Two air-driven pushers side by side move a robot's plug hand out by 20 mm, and together they must push with up to 900 N at 7 bar and draw back under 0.8 bar of vacuum. Each stands between two flat seats that are 27 mm apart when drawn back, in a pocket 49 mm across, and is held at both ends by a metal plate inside it, whose 30.7 mm spigot and 36.6 mm rim leave a gap of 1.1 mm over the seat to grip it. It works outdoors from -20 to 45 °C under a cover, 0.6 mm aramid cord can be wound on it afterwards, and the shop needs 120 a year.

A cylinder with 20 mm of stroke doesn't fit in 27 mm, but a bellows does. This one has five grooves, so ten flanks open from 2.4 to 4.4 mm each. It is moulded in polyurethane, 47 mm across, which leaves 1 mm in the pocket for swelling.

At 7 bar the mean inner radius of 18.75 mm gives 0.7 × 1,104 mm² = 770 N as moulded. The push falls as the folds open, to an estimated 500 N each at full stroke; that has to be tested.

The flanks are 1.3 mm thick. Each groove ends in a 0.6 mm land, where turns of cord can lie and take the hoop load. Both ends turn inward as flat lips 1.3 mm thick, which the plates squeeze to 1.1 mm, so no glue is needed. To strip off the mandrel, a lip must stretch from 30.6 to 43 mm, about 40%, and the folds are only 6 mm deep for the same reason.

The part in FreeCAD (millimetres):

```python
"""Stretch muscle."""

import FreeCAD as App
import Part
from FreeCAD import Vector

LIP_R = 15.3
REACH, CREST, DEPTH, FLANK = 13.5, 23.5, 6, 1.3
STRETCH_FOLDS = 5
CREST_WALL = 2
ROOT_WALL = 1.5
LIP_T = 1.3
RIDGE_LAND = 0.6


def turn(points):
    """Revolves an outline of (radius, z) about Z."""
    corners = [Vector(r, 0, z) for r, z in points]
    section = Part.Face(Part.makePolygon(corners + corners[:1]))
    return section.revolve(Vector(0, 0, 0), Vector(0, 0, 1), 360)


def pleats(creases, crest, depth, flank):
    """The wall's outside and inside, as radii and heights. The flanks have their thickness where the folds lie closest."""
    step = creases[0] - creases[1]
    slope = (step - RIDGE_LAND - flank) / (depth - CREST_WALL)
    crest_land, root_land = (RIDGE_LAND + 2 * (flank - slope * wall) for wall in (CREST_WALL, ROOT_WALL))
    faces = ((crest, crest_land), (crest - depth, RIDGE_LAND)), ((crest - CREST_WALL, RIDGE_LAND), (crest - depth - ROOT_WALL, root_land))
    return [[(face[k % 2][0], z + side * face[k % 2][1] / 2) for k, z in enumerate(creases) for side in (1, -1)][1:-1] for face in faces]


def straight_creases(length, count, end=LIP_T):
    return [-end - (length - 2 * end) * k / (2 * count) for k in range(2 * count + 1)]


def straight_muscle(creases, crest, depth, flank, lip):
    """It begins and ends at a crest, on a flat lip that turns inward. Z is 0 on its upper seat."""
    outside, inside = pleats(creases, crest, depth, flank)
    end, bore = creases[0] + creases[-1], inside[0][0]
    return turn([(lip, 0), (crest, 0), *outside, (crest, end), (lip, end), (lip, end + LIP_T), (bore, end + LIP_T), *inside[::-1], (bore, -LIP_T), (lip, -LIP_T)])


def make_stretch_muscle():
    return straight_muscle(straight_creases(2 * REACH, STRETCH_FOLDS), CREST, DEPTH, FLANK, LIP_R)


result = make_stretch_muscle()
Part.show(result)
```
